The neck of a desk robot turns on the base and carries the nodding head. Heights from the desk, pan axis x = y = 0, front −y.

Below: a bearing of 50 bore, z = 73 to 80, and under it a hub with its face at 71.5 and M3 screws at (±18.8, ±6.8). The base's collar is 53 inside, up to z = 109.

Above: the tilt servo, axis along x at y = −20, z = 186; case 24.7 by 32, 10 ahead of the shaft and 35 behind. Covers 14 high stand 1.5 out of both its sides from 19 behind the shaft, and the M2 holes at its tail lie 10.25 above and below the axis, 29 behind it on the +x side and 32.75 on the other. The head's fork grips the servo from the front with arms 22 wide, outsides within ±23.1, and a web 22 ahead of the axis. Stop it at 22° down and 42° up. The head's slot is 56 wide, radius 41 about that axis; no finger may get in. A balance spring, 7 across, 18 N, hangs on a 3 by 24 pin 23 above and 6.5 behind the axis.

Seven leads climb inside; six leave at the front and need tying. Forcing by hand: 2.94 N m. 100 a year.

No finger may enter the slot at any tilt, so the top of the neck is a drum about the tilt axis: radius 39 mm, 51 mm wide. It stays 2 mm from the slot while the head nods. The servo slides into it from the front and is screwed from both sides. The drum's front stops the fork's web at 42° up, and two ledges stop its arms at 22° down. The drum doesn't close the notch under the head's chin: with the head level or looking up, a finger can get in there before the tube, and the chin closes on it as the head nods down. On a lever of 69 mm that is 13 N, but only with the tilt servo limited to 0.88 N m, so that limit must be stored in the servo before the head is run. No shape of the neck closes the notch, since the chin comes to 2 mm from the tube at 22° down. The limit eases the pinch but doesn't keep a finger out, so the lead engineer must accept that or have a soft cover added there.

Below is a tube 52 mm across with a 46 mm bore for the leads. Six leave by a 28 mm window with a rounded rim and are tied to a hook inside it. A slit lets the spring swing.

Bosses, hook and channels in one piece mean printing, in PETG, upright on the spigot. The spigot is then turned to 49.94 mm for the bearing and the pin's hole reamed to 2.97 mm for a press fit. A print at these finished sizes would leave nothing to cut, so the model has the spigot 0.6 mm larger across, at 50.54 mm, and the hole at 2.7 mm. A 1 mm flange rests on the inner ring. Twisted with 2.94 N m, the 2 mm wall of the spigot sees 0.4 MPa of shear, and bent with as much, 0.9 MPa; the wall round the window sees more, so the first neck should be twisted to that torque.

The model, in build123d:

```python
"""Neck. A tube on a spigot. Its top holds the tilt servo in a knuckle that fills the head's slot at every tilt, and a sloping roof leads the cables out at the front."""

import math
from build123d import *

TILT_DOWN = 20
TILT_UP = 40
STOP_DOWN, STOP_UP = -TILT_DOWN - 2, TILT_UP + 2  # where the fork meets the neck
WALL = 2.4
SLIP = 0.2  # a side, where a part is pushed into a print
LEAD = 0.4  # lead-in of bores and spigots
M2_CLEAR = 2.4
M2_HEAD_ROOM = 4.6
INSERT_D, INSERT_L, INSERT_HOLE, BOSS_D = 4, 6, 7.5, 9  # M3 heat-set insert
SERVO_TAIL = 35
SERVO_W = 24.7
SERVO_H = 32
SERVO_COVER_W = 14
SERVO_COVER_H = 1.5
SERVO_HOLES, SERVO_REAR_HOLES = [[(x, y) for x in (8.3, tail) for y in (-10.25, 10.25)] for tail in (29, 32.75)]  # on the output's face, and on the idler's
SEAM_Z = 109
BEARING_Z = 73
BEARING_TOP = 80
BEARING_PLAY = 0.06  # on the diameter, between the bearing's bore and the turned spigot
TURN_STOCK, REAM_STOCK = 0.6, 0.27  # on the diameter, left on the printed spigot and in the pin's hole
BEARING_NIP = 0.3  # the spigot ends so far short of the hub, so that the hub's screws clamp the inner ring
HUB_RECESS = 1.5
HUB_SCREWS = [(x * 20 * math.cos(math.radians(20)), y * 20 * math.sin(math.radians(20))) for x in (-1, 1) for y in (-1, 1)]
NECK_D = 52
NECK_WAIST = 0.7  # a side, where the neck turns inside the collar
NECK_BORE, NECK_FOOT, SPIGOT_Z = 46, 52.6, BEARING_Z - HUB_RECESS + BEARING_NIP
TILT_Y, TILT_Z = -20, 186
KNUCKLE_R, KNUCKLE_W, KNUCKLE_CORNER, KNUCKLE_GAP, NAPE = 39, 51, 8, 2, 60  # NAPE: degrees behind the top, where the knuckle runs into the tube
FORK_ROOM, LEDGE_X, LEDGE_L = 13, (17, 24), 18
NECK_WINDOW_W, NECK_WINDOW_H, NECK_WINDOW_Z, NECK_SEAT = 28, 28, 156, 19
FORK_ARM = 22
FORK_REACH = 22
SPRING_D = 7
PIN_D, PIN_L, PIN_PRESS, PIN_WELL, PIN_AT, SLIT_W = 3, 24, 0.03, 5, (TILT_Y + 6.5, TILT_Z + 23), 8
SADDLE_T = 2.6
TIE_W = 2.5
HOOK_W, HOOK_Y, HOOK_Z, HOOK_LIP = 16.4, -20, 160, 2  # the hook in the neck's window, under which the leads are tied
BEARING_D = 50  # bore
CUT = Mode.SUBTRACT


def sin(degrees):
    return math.sin(math.radians(degrees))


def cos(degrees):
    return math.cos(math.radians(degrees))


def moved_by(points, x, y):
    return [(u + x, v + y) for u, v in points]


def rod(d, a, b, at=((0, 0),), on=Plane.XY, mode=Mode.ADD):
    """Cylinders from a to b along the plane's normal."""
    with Locations(*[on.location * Pos(u, v, (a + b) / 2) for u, v in at]):
        Cylinder(d / 2, abs(b - a), mode=mode)


def block(x, y, z, mode=Mode.ADD):
    """A box between two values on each axis."""
    with Locations((sum(x) / 2, sum(y) / 2, sum(z) / 2)):
        Box(abs(x[1] - x[0]), abs(y[1] - y[0]), abs(z[1] - z[0]), mode=mode)


def bore(d, mouth, end, at=((0, 0),), on=Plane.XY, lead=LEAD):
    """Holes with a lead-in at the mouth."""
    rod(d, mouth, end, at, on, CUT)
    with Locations(*[on.location * Pos(u, v, mouth) * Rot(0 if end > mouth else 180, 0, 0) for u, v in at]):
        Cone(d / 2 + lead, d / 2, lead, align=(Align.CENTER, Align.CENTER, Align.MIN), mode=CUT)


def insert_holes(mouth, inward, at):
    bore(INSERT_D, mouth, mouth + inward * INSERT_HOLE, at, lead=0.3)


def on_neck(tilt, up, ahead):
    """A place in the head, measured from the tilt axis, as y and z of the neck."""
    return TILT_Y + up * sin(tilt) - ahead * cos(tilt), TILT_Z + up * cos(tilt) + ahead * sin(tilt)


def drum(r, width, corner, ahead=0):
    """A roller about x with rounded rims, drawn out along z by ahead."""
    with BuildPart() as roller:
        with BuildSketch(Plane.YZ):
            with Locations((0, ahead / 2)):
                SlotCenterToCenter(ahead, 2 * r, rotation=90) if ahead else Circle(r)
        extrude(amount=width / 2, both=True)
        fillet(roller.faces().filter_by(Axis.X).edges(), corner)
    return roller.part


shelf, half, tail, far = TILT_Z - SERVO_W / 2 - SLIP, SERVO_H / 2 + 0.1, TILT_Y + SERVO_TAIL + SLIP, 2 * KNUCKLE_R
nape = on_neck(NAPE, KNUCKLE_R - KNUCKLE_GAP, 0)
with BuildPart() as room:
    rod(NECK_BORE, SPIGOT_Z, shelf)
    split(bisect_by=Plane((0, -NECK_BORE / 2, shelf - WALL), z_dir=(0, -1, -1)))
    fillet(room.edges().filter_by(GeomType.ELLIPSE), 4)
    with BuildSketch(Plane.XY.offset(SPIGOT_Z)):  # bosses for the hub's screws
        with Locations(*[Location((x, y, 0), math.degrees(math.atan2(y, x))) * Pos(BOSS_D / 2, 0) for x, y in HUB_SCREWS]):
            SlotCenterToCenter(BOSS_D, BOSS_D)
    extrude(amount=2 * INSERT_L, mode=CUT)
with BuildPart() as knuckle:
    add(Pos(0, TILT_Y, TILT_Z) * drum(KNUCKLE_R, KNUCKLE_W, KNUCKLE_CORNER))
    block((-far, far), (-far, 0), (0, shelf), CUT)
with BuildPart() as neck:
    rod(BEARING_D - BEARING_PLAY + TURN_STOCK, SPIGOT_Z, BEARING_TOP)  # turned to BEARING_D - BEARING_PLAY
    rod(NECK_D, BEARING_TOP, nape[1])
    split(bisect_by=Plane((0, *nape), z_dir=(0, -sin(NAPE), -cos(NAPE))))
    chamfer(neck.edges().group_by(Axis.Z)[0], LEAD + TURN_STOCK / 2)  # LEAD is left after turning
    add(knuckle.part)
    with BuildSketch(Plane.XZ):
        r = NECK_D / 2
        Polygon((r, BEARING_TOP + 1), (r, SEAM_Z + NECK_WAIST), (r - NECK_WAIST, SEAM_Z), (r - NECK_WAIST, BEARING_TOP + 1 + NECK_WAIST), align=None)
    revolve(axis=Axis.Z, mode=CUT)
    rod(NECK_FOOT, BEARING_TOP, BEARING_TOP + 1)  # bears on the inner ring
    with BuildSketch(Plane.YZ):  # room for the fork; its web stops on the knuckle's front when the head looks up
        Polygon((-far, shelf), (TILT_Y + FORK_ROOM, shelf), (TILT_Y + FORK_ROOM, TILT_Z + FORK_ROOM * (1 - sin(STOP_UP)) / cos(STOP_UP)),
                on_neck(STOP_UP, FORK_ROOM, FORK_REACH), on_neck(STOP_UP, far, FORK_REACH), (-far, TILT_Z + far), align=None)
    extrude(amount=NECK_D, both=True, mode=CUT)
    with BuildSketch(*[Plane.YZ.offset(side * sum(LEDGE_X) / 2) for side in (-1, 1)]):  # two ledges stop its arms when the head looks down
        y, z = on_neck(STOP_DOWN, -FORK_ARM / 2, LEDGE_L)
        Polygon((y, z), (y, z - 3), (TILT_Y + FORK_ROOM, z - 3 - (TILT_Y + FORK_ROOM - y)), (TILT_Y + FORK_ROOM, shelf), (y + (z - shelf) * cos(STOP_DOWN) / sin(STOP_DOWN), shelf), align=None)
    extrude(amount=(LEDGE_X[1] - LEDGE_X[0]) / 2, both=True)
    with BuildSketch(Plane.XZ.offset(NECK_D / 4)):  # the cables' window
        with Locations((0, NECK_WINDOW_Z)):
            RectangleRounded(NECK_WINDOW_W, NECK_WINDOW_H, 8)
    extrude(amount=NECK_D, mode=CUT)
    add(room.part, mode=CUT)
    fillet(neck.edges().sort_by_distance((0, -NECK_D / 2, NECK_WINDOW_Z - NECK_WINDOW_H / 2))[0], 1)  # the window's rim is rounded for the leads
    with BuildSketch(Plane.YZ):  # the hook that the leads' tie is slipped over
        y, root, top = HOOK_Y - TIE_W / 2 - 0.5, -NECK_D / 4 + WALL, HOOK_Z + SADDLE_T
        Polygon((root, HOOK_Z), (root, top), (y, top), (y, top + HOOK_LIP), (y - HOOK_LIP, top + HOOK_LIP), (y - HOOK_LIP, HOOK_Z), align=None)
        fillet(vertices().group_by(Axis.X)[0], 0.9)
    extrude(amount=HOOK_W / 2, both=True)
    insert_holes(SPIGOT_Z, 1, HUB_SCREWS)
    block((-half, half), (-far, tail), (shelf, shelf + SERVO_W + 2 * SLIP), CUT)
    block((-half - SERVO_COVER_H, half + SERVO_COVER_H), (TILT_Y, tail), (TILT_Z - SERVO_COVER_W / 2 - 0.3, TILT_Z + SERVO_COVER_W / 2 + 0.3), CUT)
    with BuildSketch(Plane.XY.offset(NECK_WINDOW_Z - 16)):  # channel for the servo's lead, wide enough for its plug
        with Locations((-9, 2)):
            Rectangle(NECK_D, 16, align=(Align.MAX, Align.MAX))
        Circle(NECK_BORE / 2 - SLIP, mode=Mode.INTERSECT)
    extrude(amount=shelf - NECK_WINDOW_Z + 16, mode=CUT)
    block((SLIP - NECK_BORE / 2, -half), (-far, 2), (shelf, shelf + SERVO_W + 2 * SLIP), CUT)  # room for the plug
    for side, holes in ((1, SERVO_HOLES), (-1, SERVO_REAR_HOLES)):
        rod(M2_CLEAR, 0, side * NECK_D, moved_by(holes[2:], TILT_Y, TILT_Z), Plane.YZ, CUT)
        rod(M2_HEAD_ROOM, side * NECK_SEAT, side * NECK_D, moved_by(holes[2:], TILT_Y, TILT_Z), Plane.YZ, CUT)
    for y, z in moved_by(SERVO_REAR_HOLES[2:], TILT_Y, TILT_Z):  # the two wells nearest the nape open to it, and leave no feather edge
        block((-NECK_D, -NECK_SEAT), (y, far), (z - M2_HEAD_ROOM / 2, z + M2_HEAD_ROOM / 2), CUT)
    with BuildSketch(Plane.YZ):  # the slit that the spring swings in
        y, z = PIN_AT[0], PIN_AT[1] - SPRING_D + 0.5
        Polygon((y, z), (y + far * cos(47), z + far * sin(47)), (y - far * cos(40), z + far * sin(40)), align=None)
    extrude(amount=SLIT_W / 2, both=True, mode=CUT)
    rod(PIN_WELL, KNUCKLE_W, PIN_L / 2, [PIN_AT], Plane.YZ, CUT)
    rod(PIN_D - PIN_PRESS - REAM_STOCK, PIN_L / 2, -PIN_L / 2 - 2, [PIN_AT], Plane.YZ, CUT)  # reamed to PIN_D - PIN_PRESS

result = neck.part
```
